- This is the fixed half of the hinge under a folding antenna mast. It stands on a drone's top plate, 2 mm thick, with two 3.4 mm holes 14 mm apart. Heights are from that plate.
- The mast's tongue is 3.5 mm thick and reaches 3.3 mm below the hinge's axis. It folds 90 degrees, square to the line of the holes, on a 2 mm dowel 8 mm long.
- A locking collar on the mast, 10.1 mm inside and 13 outside, comes down 4 mm over the foot to hold the mast upright.
- Folded, the mast and its collar lie above a knob 17 mm high.
- The mast weighs about 50 g and carries a compass.
- Number a year: 180.

The folded collar has a radius of 6.5 mm and must pass a 17 mm knob, so the hinge's axis is 25 mm up: 1.5 mm to spare.

The post is 10 mm across to guide the collar, and ends 4 mm above the axis, where the collar stops on it. A 3.6 mm slot takes the tongue. Its floor lies 3.3 mm below the axis, so the tongue stands on it when upright. The dowel's hole is 1.98 mm, a press fit in both cheeks.

At the base a 22 mm flange, 4 mm thick, has two M3 threads. The screws come up through the plate, and nothing stands in the way of the folding mast.

Aluminium 6061 doesn't disturb the compass. The shape is round but for slot and holes, so it is turned, then slotted on the mill, drilled in a jig and anodised. The dowel's hole is drilled under size and reamed to 1.98 mm in the same jig, as a drill alone can cut it too wide to grip.

The model, in OpenSCAD:

```openscad
// Mast foot.

$fn = 96;

MAST_PIVOT = 25;
MAST_SCREW = 7;
MAST_FLANGE = 4;
TONGUE_R = 3.3;
TONGUE_HALF = 1.75;
STUB_TOP = 4;
MAST_PIN_HOLE = 1.98;
eps = 0.01;

MAST_FOOT = [
    [0, 0],
    [11, 0],
    [11, MAST_FLANGE - 0.5],
    [10.5, MAST_FLANGE],
    [5, MAST_FLANGE],
    [5, MAST_PIVOT + STUB_TOP - 0.3],
    [4.7, MAST_PIVOT + STUB_TOP],
    [0, MAST_PIVOT + STUB_TOP]
];

module tongue_slot() {
    half = TONGUE_HALF + 0.05;
    translate([-6, -half, MAST_PIVOT - TONGUE_R])
        cube([12, 2 * half, TONGUE_R + STUB_TOP + eps]);
}

module pin_hole() {
    translate([0, 0, MAST_PIVOT])
        rotate([90, 0, 0])
            cylinder(d = MAST_PIN_HOLE, h = 10 + 2 * eps, center = true);
}

module screw_holes() {
    for (y = [-MAST_SCREW, MAST_SCREW])
        translate([0, y, -eps])
            cylinder(d = 3, h = MAST_FLANGE + 2 * eps);
}

difference() {
    rotate_extrude() polygon(MAST_FOOT);
    tongue_slot();
    pin_hole();
    screw_holes();
}
```
